- Finger dial with which a setter chooses one of ten crimp heights on a bench-press tool, without tools, by clicks 36° apart.
- Datum: dial axis, and the front face of the ram that carries it.
- Shaft: ends in a stub 6.03 mm thick and 8 mm long, with an M3 thread in its end. The stub starts at a 12 mm shoulder, 0.1 mm in front of the ram. A clip at the rear keeps the shaft from coming forward; the dial must keep it from going back.
- Ram: the shaft's bore is 12 mm. An upright index line on the front face shows in the gap between the two dials.
- Guide strips: leave 21 mm open round the dial; their screw heads stand 9 mm in front of the ram.
- Second dial: 13 mm across, axis 16 mm below.
- The setter must be able to count the clicks by eye from the front.
- Torque: under 0.1 N·m, an estimate still to be tested. Greasy fingers; the dial rides on a 30 mm stroke.
- 1,000 a year.

Only fingers load this dial, so it needs no strong or hard steel. It is round with a central bore, which makes it a lathe part in free-cutting 11SMnPb30, knurled in the same set-up and blackened.

At 15 mm across it leaves 2 mm to the dial below and 3 mm to the guide strips. The knurled grip is 11 mm long and begins 10.1 mm in front of the ram, just beyond the strips' screw heads, where fingers can get round it.

The rear flange overlaps the ram's 12 mm bore by 1.5 mm all round. It meets the ram after 0.1 mm and so stops the shaft from moving back.

The 6 mm bore is a press fit on the stub, with 0.03 mm of interference, and holds the dial's angle. It is 9 mm deep for a stub of 8 mm, so the dial seats on the shaft's shoulder. An M3 screw through a 2.5 mm web secures it, with its head sunk in a recess. Ten engraved lines on the front rim mark the clicks.

The model, in CadQuery:

```python
"""Conductor dial. z = 0 is its rear face, 0.1 mm in front of the ram; z points to the front."""

import cadquery as cq

CLEAR = {3: 3.4, 4: 4.5, 5: 5.5, 6: 6.6}
EDGE = 0.5
STUB_D = 6
DIAL_FLANGE, DIAL_NECK, DIAL_WEB, DIAL_RECESS, TICK_DEPTH, TICK_L = 2, 9.5, (9, 11.5), 6, 0.25, 2.5

clicks, dial_d, dial_l, knurl_l = 10, 15, 21, 11

# The knurl is rolled on the lathe and drawn plain
knob = (
    cq.Workplane("XY")
    .circle(dial_d / 2).extrude(DIAL_FLANGE)
    .faces(">Z").workplane()
    .circle(DIAL_NECK / 2).extrude(dial_l - knurl_l - DIAL_FLANGE)
    .faces(">Z").workplane()
    .circle(dial_d / 2).extrude(knurl_l)
    .faces(">Z").chamfer(EDGE)
    .faces(">Z").workplane()
    .cboreHole(CLEAR[3], DIAL_RECESS, dial_l - DIAL_WEB[1])
    .faces("<Z").workplane()
    .hole(STUB_D, DIAL_WEB[0])
)

tick = (
    cq.Workplane("YZ", origin=(dial_d / 2 - TICK_L, 0, dial_l))
    .polygon(4, 2 * TICK_DEPTH)
    .extrude(TICK_L)
)
for k in range(clicks):
    knob = knob.cut(tick.rotate((0, 0, 0), (0, 0, 1), 90 + 360 * k / clicks))

result = knob
```
